This is one of the two side plates that join a lamp's swivel post to its lower arm. Take the hole for the arm's M5 pivot as datum, x forward and z up. The plate lies against a flat on the post and is held by two 4 mm rivets with 5.9 mm, 90 degree countersunk heads, at (-39, -6) and (-39, 3). The post has a ledge at z = -13.5. At (-40, 16) an M4 bolt with a square neck must not turn. At (-2, 71) a stud with a 4 mm tail is peened in and takes a spring's pull of up to 63 N, 2.5 mm out from its seat. That seat must stand 3.3 mm out from the post's flat, so that the spring clears a tube. The stretched-out arm brings 7 Nm, in the plate's plane, into the rivets. Indoor use, visible, 20,000 a year.

Everything lies nearly in one plane, so a single steel pressing does it: 1.5 mm S355 from a progressive die, powder-coated. Of the 3.3 mm to the stud's seat, the sheet itself gives 1.5. A joggle gives the other 1.8, starting 24 mm above the pivot and sloping at only 6 degrees.

Even as pure bending, the spring's pull 5 mm out from the sheet gives 63 x 5 = 315 Nmm on a strip at least 11 mm wide, or 76 MPa. The arm's 7 Nm puts 7,000/9 = 780 N on each rivet, under 130 MPa in the sheet. The outline widens from the horn down to the rivets.

The M4 bolt gets a 4.2 mm square hole. The pivot hole is 5.2 mm and round. The rivets' countersinks are coined in the same die, 0.9 mm deep, so the rivets end flush. The lower edge stays 0.5 mm above the post's ledge.

CAD program (CadQuery, mm):

```python
"""Near cheek. Origin on the M5 pivot's axis, in the face that lies on the post; x forward, y up (the brief's z), z outward from the post."""

import math
import cadquery as cq

CLAMP_TOP = 120
BUSH_FLANGE = 2
RIVET_HOLE = 4.1
RIVET_HEAD_D = 5.9
RIVET_AT = (19, 28)
SHEET = 1.5
SHEET_BEND = 2.3
PIVOT_HOLE = 4.2
KNOB_HOLE = 5.2
LINK = cq.Vector(-40, 0, 16)
HORN_RISE = cq.Vector(-2, 0, 71)
POST, FOOT = cq.Vector(0, 0, CLAMP_TOP + BUSH_FLANGE), cq.Vector(39, 0, 147)
RIVETS = [POST + cq.Vector(0, 0, z) for z in RIVET_AT]
HORN_JOGGLE = (24, 1.8, 6)


def belt(*wheels):
    """The line that runs anticlockwise round circles (x, y, radius); a negative radius is an inside corner."""
    runs = []
    for (x0, y0, r0), (x1, y1, r1) in zip(wheels, wheels[1:] + wheels[:1]):
        a = math.atan2(y1 - y0, x1 - x0) - math.acos((r0 - r1) / math.hypot(x1 - x0, y1 - y0))
        c, s = math.cos(a), math.sin(a)
        runs.append(((x0 + c * r0, y0 + s * r0), (x1 + c * r1, y1 + s * r1)))
    line = cq.Workplane("XY").moveTo(*runs[0][0])
    for (_, end), (following, _) in zip(runs, runs[1:] + runs[:1]):
        line = line.lineTo(*end).tangentArcPoint(following, relative=False)
    return line.close()


def cheek_outline():
    return (
        belt((0, 0, 5.5), (-14, 16, -5.5), (HORN_RISE.x, HORN_RISE.z, 5.5), (LINK.x, LINK.z, 6.5), (LINK.x - 3.5, -10, 3))
        .moveTo(0, 0).circle(KNOB_HOLE / 2)
        .moveTo(HORN_RISE.x, HORN_RISE.z).circle(PIVOT_HOLE / 2)
        .moveTo(LINK.x, LINK.z).rect(PIVOT_HOLE, PIVOT_HOLE)
    )


def joggled(outline, start, step, angle):
    """A plate that steps outward, toward +z, on its way up y."""
    end = start + step / math.tan(math.radians(angle))
    shift = SHEET / 2 * math.tan(math.radians(angle / 2))
    lower = [(-20, 0), (start + shift, 0), (end + shift, step), (90, step)]
    upper = [(-20, SHEET), (start - shift, SHEET), (end - shift, step + SHEET), (90, step + SHEET)]

    def bend(point):
        return cq.selectors.NearestToPointSelector((0, *point))

    sheet = (
        cq.Workplane("YZ", origin=(-60, 0, 0))
        .polyline(lower + upper[::-1]).close()
        .extrude(120)
        .edges(bend(upper[1]) + bend(lower[2])).fillet(SHEET_BEND)
        .edges(bend(lower[1]) + bend(upper[2])).fillet(SHEET_BEND + SHEET)
    )
    return sheet.intersect(outline.extrude(10, both=True))


CHEEK_RIVETS = [((rivet - FOOT).x, (rivet - FOOT).z) for rivet in RIVETS]

plate = (
    joggled(cheek_outline(), *HORN_JOGGLE)
    .copyWorkplane(cq.Workplane("XY", origin=(0, 0, SHEET)))
    .pushPoints(CHEEK_RIVETS)
    .cskHole(RIVET_HOLE, RIVET_HEAD_D, 90)
)

result = plate
```
